- Floor of a benchtop vibration isolation platform, locating every fixed part. 200 a year, indoors.
- Sizes in mm from the centre: x right, y rearward. Panels enclose 395.4x495.4.
- Feet (Ø20 spigots, 6 high) below and corner posts above, M6: (±180,±230). Stop bushes, M22x1.5: (±183,±170).
- Lifts, 448 N each, Ø8 pins, Ø16 bearings: (±143,±205).
- From the front right lift's pin: Ø5 guide pin (23,0); worm housing, M4 (-43,-13) (-43,17), Ø4 dowels (-43,-5) (-43,9); 10x10 post, M4 (19,35.6), slid in 4 from +y; Ø22 motor, 48 long in y, centred (-22.1,48), axis 7.5 above the plate. Each next corner: turned 90° anticlockwise.
- Every 90° about the centre: Ø40 magnet, M5 (89,-145); 30x40 bracket (20.5,-145), M4 (15.5,-145±12), slid in 11 from +x; board, M3 (3,-74) (74,-74).
- Side posts, M5: (±187.7,±43), finger room between. Front panel: M3, mid-edge, 5 above the underside.
- Driver access from below: (±95,±230), (±178,±115), and (30,-105) every 90°.

Nearly everything on this plate has to line up with something else, so I mill it from 10 mm cast aluminium tooling plate and cut all locating features of its upper face in one set-up.

- **Load path:** each lift stands 45 mm from its foot, so 448 N bends the plate with only 448 x 0.045 = 20 Nm.
- **Seats:** magnets sit in 40.1 mm bores, brackets and the 10 mm posts in channels, all 1 mm deep. The bracket channel is 55 mm long: 30 for the foot, 11 for its slide and 7 at each end for the rounded corners.
- **Pins:** their holes are 0.02 mm undersize for a press fit. Each thrust bearing lies in a 16.6 mm recess, 2 mm deep.
- **Motors:** they reach 11 - 7.5 = 3.5 mm below the top face, so the troughs are 4 mm deep.
- **Underside:** 5.2 mm counterbores hide the M5 and M4 heads. Twelve 10 mm holes let the driver through.
- **Lifting:** a 70 mm notch in each side takes the fingers.

CAD program (CadQuery, mm):

```python
"""Base plate; z = 0 is the bench, 3 below its underside."""

import cadquery as cq

WIDTH, DEPTH, HEIGHT, EDGE_R = 400, 500, 90, 7
TOP_T, BASE_T, CARRIER_T, SHEET = 12, 10, 8, 2.28
FOOT_H = 3
FOOT_AT = (180, -230)
FOOT_SPIGOT_D = 20
FOOT_SPIGOT_H = 6
NOTCH_L = 70
SILL_SCREW_Z = 8
SIDE_POST_W = 20
SIDE_POST_PITCH = 86
ACCESS_D = 10
BASE_SINK = 5.2
FLOOR, CARRIER_TOP = FOOT_H + BASE_T, HEIGHT - TOP_T
CEILING = CARRIER_TOP - CARRIER_T
INNER_X, INNER_Y, INNER_R = WIDTH / 2 - SHEET, DEPTH / 2 - SHEET, EDGE_R - SHEET
BASE_R = INNER_R + 0.5
TROUGH_R = 7
CUTTER_R = 4.5
PIN_PRESS = 0.02
CHANNEL_DEPTH = 1
CHANNEL_PLAY = 0.1
DOWEL_D = 4
STOP_AT = (183, 170)
BUSH_THREAD = 22
LIFT_AT = (143, 205)
KING_D = 8
LIFT_BEARING = (KING_D, 16, 5)
LIFT_SEAT_D = LIFT_BEARING[1] + 0.6
BEARING_Z = 11
WORM_X = -22.1
MOTOR_L = 48
MOTOR_Y = 24
HOUSING_HOLES, HOUSING_PINS, TROUGH, TROUGH_DEPTH = [(-43, -13), (-43, 17)], [(-43, -5), (-43, 9)], (18, 58), 4
GUIDE_D = 5
GUIDE_X = 23
CARD_Y = 29
PCB_T = 1.6
CARD_POST_W, CARD_POST_X, POST_SLIDE = 10, 19, 4  # the post slides along its channel as it is fitted
UNIT_D, UNIT_L, UNIT_Y, UPRIGHT_X = 40, CEILING - FLOOR + 2 * CHANNEL_DEPTH, -145, 89
M3_THREAD = 7
ANGLE_FOOT = 30
ANGLE_T = 6
ANGLE_W = 40
ANGLE_HOLES = [(20, -12), (20, 12)]
MAGNET_SLIDE = 11  # the bracket slides this far along its channel as it is fitted
CHANNEL_Z = FLOOR - CHANNEL_DEPTH
ANGLE_CHANNEL = ANGLE_FOOT + MAGNET_SLIDE + 2 * TROUGH_R, ANGLE_W + CHANNEL_PLAY, TROUGH_R
POST_CHANNEL = CARD_POST_W + 2 * CHANNEL_PLAY, CARD_POST_W + 2 * (CUTTER_R + POST_SLIDE), CUTTER_R
BOARD_SCREWS = [(3, -74), (74, -74)]
PITCH = {3: 0.5, 4: 0.7, 5: 0.8, 6: 1, 12: 1.5, 22: 1.5}
CLEAR = {2.5: 2.9, 3: 3.4, 4: 4.5, 5: 5.5, 6: 6.6}
COUNTERBORE = {3: 6.5, 4: 8, 5: 10, 6: 11}


def pos(x, y, turn=0):
    """A place on the plate, turned about z."""
    return cq.Location((x, y, 0), (0, 0, 1), turn)


def each(outer, *inner):
    """Every inner place within every outer place."""
    return [a * b for a in outer for b in inner]


def four(x, y):
    return [pos(x, -y), pos(x, y), pos(-x, y), pos(-x, -y)]


SIDES = [pos(0, 0, 90 * k) for k in range(4)]
ENDS, FLANKS = SIDES[::2], SIDES[1::2]
CORNERS = four(FOOT_AT[0], -FOOT_AT[1])
LIFTS = [at * side for at, side in zip(four(*LIFT_AT), SIDES)]
STOPS = four(*STOP_AT)
SIDE_POSTS = each(FLANKS, pos(0, SIDE_POST_W / 2 - INNER_X))
SIDE_POST_HOLES = [pos(s * SIDE_POST_PITCH / 2, 0) for s in (-1, 1)]
NOTCHES = each(ENDS, pos(WIDTH / 2, 0))
TOP_SCREWS = four(95, 230) + four(178, 115) + each(SIDES, pos(30, -105))
HOUSING_DOWELS = each(LIFTS, *[pos(x, y) for x, y in HOUSING_PINS])
TROUGHS = each(LIFTS, pos(WORM_X, MOTOR_Y + MOTOR_L / 2))
HOUSING_SCREWS = each(LIFTS, *[pos(x, y) for x, y in HOUSING_HOLES])
GUIDES = each(LIFTS, pos(GUIDE_X, 0))
CARD_POSTS = each(LIFTS, pos(CARD_POST_X, CARD_Y + PCB_T + CARD_POST_W / 2))
UPRIGHT = each(SIDES, pos(UPRIGHT_X, UNIT_Y))
ANGLES = each(SIDES, pos(UNIT_L / 2 + ANGLE_T, UNIT_Y, 180))
ANGLE_SEATS = each(ANGLES, pos((ANGLE_FOOT - MAGNET_SLIDE) / 2, 0))
ANGLE_SCREWS = each(ANGLES, *[pos(x, y) for x, y in ANGLE_HOLES])
BOARD_HOLES = each(SIDES, *[pos(x, y) for x, y in BOARD_SCREWS])


def block(length, width, r, z0, z1):
    """A block with rounded upright edges."""
    return cq.Workplane("XY", origin=(0, 0, z0)).rect(length, width).extrude(z1 - z0).edges("|Z").fillet(r)


def pockets(places, size, z0, z1):
    """The room of a rounded pocket at each place."""
    room = block(*size, z0, z1).val()
    return cq.Workplane("XY").pushPoints(places).eachpoint(lambda at: room.moved(at))


def bores(places, d, z0, z1):
    """The room of a round hole at each place."""
    return cq.Workplane("XY", origin=(0, 0, z0)).pushPoints(places).circle(d / 2).extrude(z1 - z0)


def tapped(plane, d, depth):
    """A blind thread down from the plane, drilled two pitches deeper."""
    thread = plane.circle(d / 2).extrude(-depth)
    drill = plane.circle((d - PITCH[d]) / 2).extrude(-depth - 2 * PITCH[d])
    return thread.union(drill)


result = (
    block(2 * INNER_X, 2 * INNER_Y, BASE_R, FOOT_H, FLOOR)
    .cut(pockets(NOTCHES, (2 * SIDE_POST_W, NOTCH_L, TROUGH_R), FOOT_H, FLOOR))
    .cut(pockets(TROUGHS, (*TROUGH, TROUGH_R), FLOOR - TROUGH_DEPTH, FLOOR))
    .cut(pockets(ANGLE_SEATS, ANGLE_CHANNEL, CHANNEL_Z, FLOOR))
    .cut(pockets(CARD_POSTS, POST_CHANNEL, CHANNEL_Z, FLOOR))
    .cut(bores(UPRIGHT, UNIT_D + CHANNEL_PLAY, CHANNEL_Z, FLOOR))
    .cut(bores(LIFTS, LIFT_SEAT_D, BEARING_Z, FLOOR))
    .cut(bores(CORNERS, FOOT_SPIGOT_D + 0.2, FOOT_H, FOOT_H + FOOT_SPIGOT_H + 0.2))
)
for d, places in ((CLEAR[6], CORNERS), (BUSH_THREAD, STOPS), (ACCESS_D, TOP_SCREWS), (4, HOUSING_SCREWS), (3, BOARD_HOLES),
                  (KING_D - PIN_PRESS, LIFTS), (GUIDE_D - PIN_PRESS, GUIDES), (DOWEL_D - PIN_PRESS, HOUSING_DOWELS)):
    result = result.cut(bores(places, d, FOOT_H, FLOOR))
for d, places in ((5, UPRIGHT + each(SIDE_POSTS, *SIDE_POST_HOLES)), (4, CARD_POSTS + ANGLE_SCREWS)):
    result = result.cut(bores(places, CLEAR[d], FOOT_H, FLOOR))
    result = result.cut(bores(places, COUNTERBORE[d], FOOT_H, FOOT_H + BASE_SINK))
result = result.cut(tapped(cq.Workplane("XZ", origin=(0, -INNER_Y, SILL_SCREW_Z)), 3, M3_THREAD))
```
